After pumping, a vacuum capacitor is sealed by squeezing its copper pump tube shut, and one knock on that thin end can ruin the whole unit; a guard is needed over it, 300 a year. The tube stands in the middle of a recess 88 mm across and 14 mm deep in the lower terminal: from the recess floor it rises 11 mm, 8 mm round at its root and flattened at its tip to 12 mm wide and 2 mm thick. A flat bus plate later closes the recess and must not touch the guard, the floor is a 5 mm vacuum wall that may not be drilled, and the place is dry, at 5 to 80 °C, with no load except knocks in handling.

The guard must take a knock without passing it to the tube, so it is a stiff cup that touches only the recess floor. I turn it from brass bar and glue it down, because adhesive needs no hole in the vacuum wall.

- **Bore:** 14 mm leaves 1 mm on each side of the flattened tip.
- **Depth:** 11.5 mm inside leaves 0.5 mm beyond the tip.
- **Height:** 13 mm overall, with a 1.5 mm closed end, keeps the cup 1 mm below the terminal face, clear of the bus plate.
- **Wall:** 2.5 mm makes the cup 19 mm across and gives the adhesive a ring of π/4 × (19² − 14²) = 130 mm².

The outer edge of the closed end has a 0.5 mm chamfer.

The part in CadQuery (millimetres):

```python
"""Pinch cap, drawn closed end down: its outer face is at z = 0, and the rim glued to the recess floor is at z = 13."""

import cadquery as cq

BREAK = 0.5
GUARD_D, GUARD_BORE, GUARD_H, GUARD_END = 19, 14, 13, 1.5  # cap over the pinch

result = (
    cq.Workplane("XY")
    .circle(GUARD_D / 2)
    .extrude(GUARD_H)
    .faces("<Z")
    .edges()
    .chamfer(BREAK)
    .cut(cq.Workplane("XY", origin=(0, 0, GUARD_END)).circle(GUARD_BORE / 2).extrude(GUARD_H))
)
```
